- Holds a charcoal cartridge and its fan at the rear of a slide stainer. Users change the cartridge from above without tools.
- Datum: lower middle of the holder's mounting face; y up the wall, z outwards.
- Chassis flange behind: 3.4 mm holes at (±20, 14).
- Fan behind, axis at y 64: frame 60 x 60, bore 57, hub 26, holes 50 mm square for M3. It blows outwards. With the cartridge out, no finger may reach its rotor.
- Cartridge: 65 wide, 112 high, 25 thick; air passes a middle field of 41 x 86. A foam frame behind it is squeezed from 3 to 2 mm.
- Housing opening: 72 wide, up to y 107.
- Loads: cartridge 0.12 kg, fan 0.11 kg; about 18 N upwards when the cartridge is drawn out.
- Solvent vapour, 10 to 40 °C.
- Yearly need: 150.

The cartridge needs a pocket that is open at the top and in front. I fold it from one blank of 1.5 mm DC01 steel, laser-cut, bent to a 1.5 mm inside radius and powder-coated.

- Outside it is 70 x 105 x 30 mm. The inside depth of 27 mm is the cartridge's 25 mm plus 2 mm of squeezed foam. The inside width of 67 mm leaves 1 mm at each side.
- Lips 7 mm wide at the sides and bottom hold the cartridge against the foam. The 56 mm between the side lips leaves its 41 mm air field free.
- The cartridge stands 1.5 + 112 - 105 = 8.5 mm above the pocket, so fingers can grip it.
- The back has two rings of 6 mm slots, too narrow for a 12 mm test finger. They leave about 1,360 mm² open, and the solid middle covers only the fan's hub.
- Six 3 mm holes take press-in studs, four for the fan and two for the chassis. Drawing the cartridge bends the back at the lower pair with about 18 x 15 / 24 = 11 MPa.

The model, in OpenSCAD:

```openscad
// Filter holder.

$fn = 96;
eps = 0.01;

function grid(dx, dy, x = 0, y = 0) =
    [for (i = [-1, 1], j = [-1, 1]) [x + i * dx / 2, y + j * dy / 2]];

HOLDER = [70, 105, 30];
HOLDER_T = 1.5;
HOLDER_LIP = 7;
HOLDER_SCREWS = [[-20, 14], [20, 14]];
FAN_Y = 64;
FAN_BORE = 57;
FAN_SCREWS = grid(50, 50);

width = HOLDER[0];
height = HOLDER[1];
depth = HOLDER[2];
t = HOLDER_T;
lip = width / 2 - HOLDER_LIP;

module rounded(size, r) {
    translate([r, r])
        offset(r = r)
            square([size[0] - 2 * r, size[1] - 2 * r]);
}

// The closed section of sheet t thick, bent to the inside radius r.
module strip(size, t, r) {
    difference() {
        rounded(size, r + t);
        translate([t, t])
            rounded([size[0] - 2 * t, size[1] - 2 * t], r);
    }
}

// Back (the channel's floor) and side walls, with lips along the front.
module channel() {
    translate([0, height, 0])
        rotate([90, 0, 0])
            linear_extrude(height - 3 * t)
                difference() {
                    translate([-width / 2, 0])
                        strip([width, depth], t, t);
                    translate([-lip, depth / 2])
                        square([2 * lip, depth]);
                }
}

// Bottom wall with its lip, running into the back.
module end_wall() {
    rotate([90, 0, 90])
        linear_extrude(2 * (lip - 2), center = true)
            difference() {
                strip([2 * HOLDER_LIP, depth], t, t);
                translate([3 * t + eps, -eps])
                    square([2 * HOLDER_LIP, depth / 2 + eps]);
                translate([HOLDER_LIP, depth / 2 - eps])
                    square([2 * HOLDER_LIP, depth]);
            }
}

module floor_openings() {
    translate([0, FAN_Y]) {
        difference() {
            for (r = [27, 19])
                difference() {
                    circle(r);
                    circle(r - 6);
                }
            square([FAN_BORE, 3], center = true);
            square([3, FAN_BORE], center = true);
        }
        for (p = FAN_SCREWS)
            translate(p)
                circle(1.5);
    }
    for (p = HOLDER_SCREWS)
        translate(p)
            circle(1.5);
}

difference() {
    union() {
        channel();
        end_wall();
    }
    translate([0, 0, -eps])
        linear_extrude(t + 2 * eps)
            floor_openings();
    translate([0, height - 25, depth / 2])
        rotate([0, 90, 0])
            cylinder(r = 2, h = 2 * width, center = true);
}
```
